- Closes the outer side of a scrubbing deck and carries a rubber skirt that keeps water in.
- Datum: the right brush's axis and the floor; x outward, y rearward. The brush has a radius of 165 mm.
- Deck: top face at 104 mm, outer edge at x 192. Two M8 hand knobs screw into it at (170, 15) and (170, 150).
- Skirt: 4 mm rubber, 76 mm high, with a 5 mm clamp strip behind it. It follows a corner at (232, −75). One leg runs 265 mm straight back. The other runs 113 mm forward and inward, 50° off straight ahead.
- Skirt screws: M5, 58 mm above the floor, at 30, 137.5 and 245 mm along the rear leg and at 30 and 93 mm along the front one.
- Load: 300 N sideways at the lower edge, from walls.
- Nothing may pass x 250.
- Staff remove it by hand. 600 a year.

The guard needs a flat top to lie on the deck and two upright faces for the skirt. One sheet gives all three: 2 mm S235, laser-cut, with two walls folded down and then powder-coated.

The top overlaps the deck by 46 mm and has two 9 mm holes for the knobs. The walls reach down to 43 mm above the floor. They back the skirt at its screws and leave its lower part free to bend. Five 5.5 mm holes match the clamp strip.

A 300 N push at the lower edge acts 62 mm below the top. Along the 261 mm bend of the side wall this gives 18,600 / (261 × 2² / 6) = 107 MPa, against a yield of 235.

The two bends stop 3.5 mm short of the corner, so each wall folds without tearing the other. The skirt runs round inside and closes that gap up to 76 mm. The outer face stands at x 232, and the edges open to the hand are broken before coating.

CAD program (FreeCAD, mm):

```python
"""Right guard.

The origin is on the floor under the machine's steering axis. The brief's datum, the right brush's axis, stands at x = 160, y = 460.
"""

import math
import FreeCAD as App
import Part
from FreeCAD import Vector

X, Y, Z = Vector(1, 0, 0), Vector(0, 1, 0), Vector(0, 0, 1)


def sin(a):
    return math.sin(math.radians(a))


def cos(a):
    return math.cos(math.radians(a))


CLEAR = {3: 3.2, 5: 5.5, 6: 6.6, 8: 9, 10: 11}  # holes for screws
DECK_Z = 99
DECK_T = 5
DECK_TOP = DECK_Z + DECK_T
GUARD_X, GUARD_T, GUARD_Z, GUARD_L, GUARD_TURN, GUARD_INNER = 392, 2, 43, 265, 50, 306
GUARD_Y, SLANT, GAP = 385, 113, 3.5  # corner's y, length of the slanted face, gap in the top edge at the corner
GUARD_KNOBS = [(330, GUARD_Y + d) for d in (90, 225)]
SKIRT_SCREW_Z = 58


def outline(*corners):
    """A face through corners (point, radius)."""
    rounds = []
    for i, (p, r) in enumerate(corners):
        before = (corners[i - 1][0] - p).normalize()
        after = (corners[(i + 1) % len(corners)][0] - p).normalize()
        half = before.getAngle(after) / 2
        trim = r / math.tan(half)
        middle = p + (before + after).normalize() * (r / math.sin(half) - r)
        rounds.append((p + before * trim, middle, p + after * trim))
    edges = []
    for i, (start, middle, end) in enumerate(rounds):
        if corners[i][1]:
            edges.append(Part.Arc(start, middle, end).toShape())
        edges.append(Part.LineSegment(end, rounds[(i + 1) % len(rounds)][0]).toShape())
    return Part.Face(Part.Wire(edges))


def bend(start, end, one, other, r, t):
    """The bend about the axis from start to end, between the two flats whose outer faces look along one and other."""
    corners = [start + one * r, end + one * r, end + one * (r + t), start + one * (r + t)]
    section = Part.Face(Part.makePolygon(corners + corners[:1]))
    return section.revolve(start, one.cross(other), math.degrees(one.getAngle(other)))


# The guard's corner, and for its side and its slanted face: the way from the corner, the outward normal and the length
corner = Vector(GUARD_X, GUARD_Y, 0)
faces = [
    (Y, X, GUARD_L),
    (Vector(-sin(GUARD_TURN), -cos(GUARD_TURN), 0), Vector(cos(GUARD_TURN), -sin(GUARD_TURN), 0), SLANT),
]
fold = DECK_TOP - GUARD_T

# The corner and the two ends of a line that runs inside the guard's outer faces
by = 2 * GUARD_T
tip = corner - (faces[0][1] + faces[1][1]) * (by / (1 + cos(GUARD_TURN)))
rear, front = [corner + way * length - out * by for way, out, length in faces]

top = outline(
    (tip, 0),
    (rear, 0),
    (Vector(GUARD_INNER, rear.y, 0), 12),
    (Vector(GUARD_INNER, front.y + 30, 0), 10),
    (front, 0),
)
plate = top.translated(Z * DECK_TOP).extrude(Z * GUARD_T)

skirt = []
holes = []
for way, out, length in faces:
    axis = corner - out * by + Z * fold
    skirt.append(bend(axis + way * GAP, axis + way * length, Z, out, GUARD_T, GUARD_T))
    wall = outline(
        (corner + way * GAP + Z * fold, 0),
        (corner + way * GAP + Z * GUARD_Z, 2),
        (corner + way * length + Z * GUARD_Z, 4),
        (corner + way * length + Z * fold, 0),
    )
    skirt.append(wall.extrude(out * -GUARD_T))

    n = round(length / 110) + 1
    for k in range(n):
        screw = corner + way * (30 + k * (length - 50) / (n - 1)) + Z * SKIRT_SCREW_Z
        holes.append(Part.makeCylinder(CLEAR[5] / 2, 3 * GUARD_T, screw + out * GUARD_T, out * -1))

for x, y in GUARD_KNOBS:
    holes.append(Part.makeCylinder(CLEAR[8] / 2, 3 * GUARD_T, Vector(x, y, DECK_TOP - GUARD_T)))

guard = plate.multiFuse(skirt).removeSplitter()
result = guard.cut(Part.makeCompound(holes))
Part.show(result)
```
